Two heat sinks at mains potential stand off the earthed back panel of a wall cabinet on eight of these posts, 24,000 a year; each post carries 2 N of weight sideways, and the sink may reach 100 °C. From the panel's face and the post's axis, the sink's flat back lies at 42, and a 4.2 tapping screw comes through it on the axis and reaches 11 further. Round the post, except on the sink's outer sides, stand live pins, 5.5 thick at the root with R1.5 fillets, on an 11 mm grid, ending 13 above the panel; the panel has an M4 nut 14 from the axis toward the sink's middle and a 3.4 hole 10 from it on the other side, and earthed metal must stay 5.5 from live metal.

Insulation decides the shape. The sink's screw is live and the foot's screw is earthed, so the post is closed between them: a web 2.4 thick parts the screw's pilot hole from the hollow below. I mould it in flame-retardant PA6, which grips a tapping screw; the pilot is 3.4 across and 13.5 deep.

The foot is 3 thick. With a pan head of 3.1 on it, the earthed screw ends at 6.1, which leaves 6.9 to the pins above. A peg in the panel's second hole stops the post from turning, so one screw is enough.

The post is 14 across up to 27, then 9. The neck leaves about 2.5 mm to the pins' rounded roots, and air can pass. Below, the post is hollow with a wall of 2.4, to keep the section even for moulding. A single rib, which meets the post just under 12 above the panel, braces it on the outer side, where no pins stand.

The model, in CadQuery:

```python
"""Sink holder. A hollow insulating post; a closed web parts the sink's live screw from the chassis."""

from math import radians, tan
import cadquery as cq

HOLDER_H, HOLDER_STEP, HOLDER_FOOT, HOLDER_SCREW, HOLDER_PEG = 42, 27, 3, 14, -10
HOLDER_W, HOLDER_ENDS, HOLDER_CORNER, HOLDER_D, HOLDER_NECK, HOLDER_WALL = 17, (-14, 20), 3, 14, 9, 2.4
HOLDER_PILOT, HOLDER_PILOT_L, HOLDER_PEG_D, HOLDER_PEG_L, HOLDER_RIB_T, HOLDER_RIB_H, HOLDER_BLEND = 3.4, 13.5, 3, 2, 1.8, 20, 0.7
CLEAR = {3: 3.4, 4: 4.5, 5: 5.5, 8: 9}
MOULD_DRAFT = 1
CORE_DRAFT = 0.6


def lean(height, draft=MOULD_DRAFT):
    """How far a drafted wall of this height leans."""
    return height * tan(radians(draft))


def turned(points):
    """A solid turned about Z from its half profile (radius, z)."""
    return cq.Workplane("XZ").polyline(points).close().revolve(360, (0, 0, 0), (0, 1, 0))


post, neck, room = HOLDER_D / 2, HOLDER_NECK / 2, HOLDER_STEP - HOLDER_WALL
toe = HOLDER_ENDS[0] + 2 * HOLDER_BLEND
rib_foot, rib_top = HOLDER_RIB_T / 2, HOLDER_RIB_T / 2 - lean(HOLDER_RIB_H)

rib = (
    cq.Workplane("YZ")
    .polyline([(0, 0), (toe, 0), (toe, HOLDER_FOOT + 2 * HOLDER_BLEND), (0, HOLDER_RIB_H)])
    .close()
    .extrude(post, both=True)
    .intersect(
        cq.Workplane("XZ")
        .polyline([(-rib_foot, 0), (rib_foot, 0), (rib_top, HOLDER_RIB_H), (-rib_top, HOLDER_RIB_H)])
        .close()
        .extrude(HOLDER_W, both=True)
    )
)

foot = (
    cq.Workplane("XY", origin=(0, sum(HOLDER_ENDS) / 2, 0))
    .sketch()
    .rect(HOLDER_W, HOLDER_ENDS[1] - HOLDER_ENDS[0])
    .vertices()
    .fillet(HOLDER_CORNER)
    .finalize()
    .extrude(HOLDER_FOOT, taper=2 * MOULD_DRAFT)
)

# the post's shoulder is its second widest circle
column = (
    turned([(0, 0), (post, 0), (post - lean(HOLDER_STEP), HOLDER_STEP),
            (neck, HOLDER_STEP), (neck - lean(HOLDER_H - HOLDER_STEP), HOLDER_H), (0, HOLDER_H)])
    .edges("%CIRCLE")
    .edges(cq.selectors.RadiusNthSelector(-2))
    .fillet(HOLDER_BLEND)
)

# the edges at which two faces meet in a sharp hollow
on_foot = cq.selectors.BoxSelector(
    (-post - 0.3, toe - 0.3, HOLDER_FOOT - 0.1), (post + 0.3, post + 0.3, HOLDER_FOOT + 0.1), boundingbox=True)
rib_to_post = cq.selectors.BoxSelector(
    (-HOLDER_RIB_T, -post - 0.3, HOLDER_FOOT - 0.1), (HOLDER_RIB_T, -post + 0.5, HOLDER_RIB_H), boundingbox=True)
round_neck = cq.selectors.BoxSelector(
    (-neck - 0.3, -neck - 0.3, HOLDER_STEP - 0.1), (neck + 0.3, neck + 0.3, HOLDER_STEP + 0.1), boundingbox=True)

holder = (
    foot.union(column)
    .union(rib)
    .edges(on_foot + rib_to_post + round_neck)
    .fillet(HOLDER_BLEND)
)

peg = cq.Solid.makeCone(HOLDER_PEG_D / 2 - 0.1, HOLDER_PEG_D / 2, HOLDER_PEG_L, cq.Vector(0, HOLDER_PEG, -HOLDER_PEG_L))
hollow = (
    turned([(0, 0), (post - HOLDER_WALL, 0), (post - HOLDER_WALL - lean(room), room), (0, room + 1.5)])
    .edges("%CIRCLE")
    .edges(cq.selectors.RadiusNthSelector(0))
    .fillet(1)
)
pilot = cq.Solid.makeCone(
    HOLDER_PILOT / 2 - lean(HOLDER_PILOT_L, CORE_DRAFT), HOLDER_PILOT / 2, HOLDER_PILOT_L,
    cq.Vector(0, 0, HOLDER_H - HOLDER_PILOT_L))
screw = cq.Solid.makeCone(CLEAR[4] / 2, CLEAR[4] / 2 + lean(HOLDER_FOOT), HOLDER_FOOT, cq.Vector(0, HOLDER_SCREW, 0))

result = holder.union(cq.Workplane(obj=peg)).cut(hollow).cut(cq.Workplane(obj=pilot)).cut(cq.Workplane(obj=screw))
```
